A toy robot's head is made in two halves. Yours is the rear one, which also joins the head to the body's back panel. Datum: the head's centre; x sideways, y rearward, z up.

The face half ends at y 0. It is a hollow ball of 10.3 mm radius with 2 mm walls. From it a 4.6 mm screw boss at x 0, z 2.2 reaches back to y 6.6. Low in its neck is an opening 6 mm wide, from z -12.3 to -5.8 and 3.6 mm deep.

The back panel has a flat post at y 11, on the same screw axis. A 2.2 x 13 screw comes through it from behind, with its head at y 13. A second post, at z -5.5, has a 2.5 mm hole, 8 mm deep.

The two halves must not turn on each other, nor the head on the panel. When the toy folds, the head swings into a space 25 mm wide. Only fingers load it. 200,000 a year.

One screw has to hold face, rear half and panel, so the rear half is a spacer as well as a skull. It is moulded in ABS, as a half ball of 10.3 mm radius with 2 mm walls.

A 6.4 mm boss on the screw's axis fills the distance from the face's boss at y = 6.6 to the panel's post at y = 11. The screw therefore clamps solid plastic and doesn't squeeze the thin shell. Its hole is 2.4 mm, clear of the thread, which bites only in the face.

A single screw leaves both joints free to turn. At the front, a tongue 6 mm wide reaches 3 mm into the face's neck opening with hardly any play. At the rear, a 2.3 mm peg enters the panel's second hole by 3 mm. Neither needs another fastener.

Ears, collar and crest carry on the lines of the face. The ears end near x = ±11.5, inside the 25 mm space. All features draw along y.

CAD program (CadQuery, mm):

```python
"""Head back, drawn where it stands on the toy: the head's centre is at (0, 19.5, 238.8), and the axes point as in the brief."""

import math
import cadquery as cq

WALL = 2.0
DRAFT = 1.0
ROUND_DRAFT = 0.9
SMALL_CLEAR = 2.4
HEAD_AT, HEAD_R, HEAD_SCREW_Z = (19.5, 238.8), 10.3, 241
HEAD_PEG, HEAD_PEG_Z = 2.4, 233.3  # clocks the head on the back panel
NECK_WIDTH, NECK_Z0, NECK_Z1 = 6, 226.5, 233

y = HEAD_AT[0]


def sym(half):
    """An outline or a set of points with its mirror image in x."""
    return list(half) + [(-p[0], *p[1:]) for p in reversed(half) if p[0]]


def boss(z, d, tip, root):
    """A round of diameter d at its tip, widening toward the root by the draft."""
    length = tip - root
    r = d / 2
    return cq.Workplane(
        obj=cq.Solid.makeCone(
            r,
            r + length * math.tan(math.radians(ROUND_DRAFT)),
            length,
            cq.Vector(0, tip, z),
            cq.Vector(0, -1, 0),
        )
    )


def hull(points):
    """The convex solid around a set of points."""
    points = [cq.Vector(*p) for p in points]
    sides = {}
    for a in points:
        for b in points:
            for c in points:
                normal = (b - a).cross(c - a)
                if normal.Length < 1e-6:
                    continue
                normal = normal.normalized()
                heights = [(p - a).dot(normal) for p in points]
                if max(heights) < 1e-5:
                    sides[tuple(k for k, h in enumerate(heights) if h > -1e-5)] = normal
    faces = []
    for side, normal in sides.items():
        ring = [points[k] for k in side]
        centre = sum(ring, cq.Vector(0, 0, 0)) * (1 / len(ring))
        u = (ring[0] - centre).normalized()
        v = normal.cross(u)
        ring.sort(key=lambda p: math.atan2((p - centre).dot(v), (p - centre).dot(u)))
        faces.append(cq.Face.makeFromWires(cq.Wire.makePolygon(ring, close=True)))
    return cq.Workplane(obj=cq.Solid.makeSolid(cq.Shell.makeShell(faces)))


def facets(crown, rim, flare):
    """A faceted pad: its crown of points (x, y, z), with flanks that flare out from the rim (x, z) to the head's split."""
    base = (
        cq.Workplane("XZ", origin=(0, y, 0))
        .polyline(rim)
        .close()
        .offset2D(flare, "intersection")
        .vertices()
        .vals()
    )
    return hull([*crown, *(p.toTuple() for p in base)])


def skull(r):
    return cq.Workplane(cq.Plane((0, *HEAD_AT), (0, 1, 0), (0, 0, 1))).sphere(r)


crest = facets(
    sym([(2.6, 21, 250), (2.4, 26, 248), (2.4, 27.5, 244.5)]),
    sym([(2.6, 250), (2.4, 244.5)]),
    0.4,
)
collar = facets(
    sym([(9.3, 30, 224.9), (9, 30, 227.8), (8, 32.5, 224.9), (8, 32.5, 227.6)]),
    sym([(9.3, 224.9), (9, 227.8)]),
    0.25,
)
nape = facets(
    sym([(4.5, 24.5, 227), (4.5, 24.5, 230.5)]),
    sym([(4.5, 227), (4.5, 230.5)]),
    0.3,
)
ear = facets(
    [(8.4, 23.5, 234.8), (11.4, 22, 237), (11.4, 22, 243), (8.4, 23.5, 243)],
    [(8.4, 234.8), (11.4, 237), (11.4, 243), (8.4, 243)],
    0.2,
)

back = (
    skull(HEAD_R)
    .intersect(cq.Workplane(origin=(0, *HEAD_AT)).box(40, 40, 40, centered=(True, False, True)))
    .union(crest)
    .union(collar)
    .union(nape)
    .union(ear)
    .union(ear.mirror("YZ"))
)

neck_room = (
    cq.Workplane("ZX", origin=(0, y - 0.1, (NECK_Z0 + NECK_Z1) / 2))
    .rect(NECK_Z1 - NECK_Z0, NECK_WIDTH)
    .extrude(3.7, taper=DRAFT)
)
back = back.cut(skull(HEAD_R - WALL)).cut(neck_room)

back = back.union(boss(HEAD_SCREW_Z, 6.4, y + HEAD_R + 0.7, y + 6.6))
back = back.union(boss(HEAD_PEG_Z, HEAD_PEG - 0.1, y + HEAD_R + 3.7, y + 7.4))

# the tongue that keys the face
tongue = (
    cq.Workplane("XZ", origin=(0, y + 3.7, NECK_Z0 + (1.8 - 0.03) / 2))
    .rect(NECK_WIDTH + 0.06, 1.8 + 0.03)
    .extrude(6.7, taper=DRAFT)
)
back = back.union(tongue)

screw_hole = (
    cq.Workplane("ZX", origin=(0, y, HEAD_SCREW_Z))
    .circle(SMALL_CLEAR / 2)
    .extrude(40 - y)
)
result = back.cut(screw_hole)
```
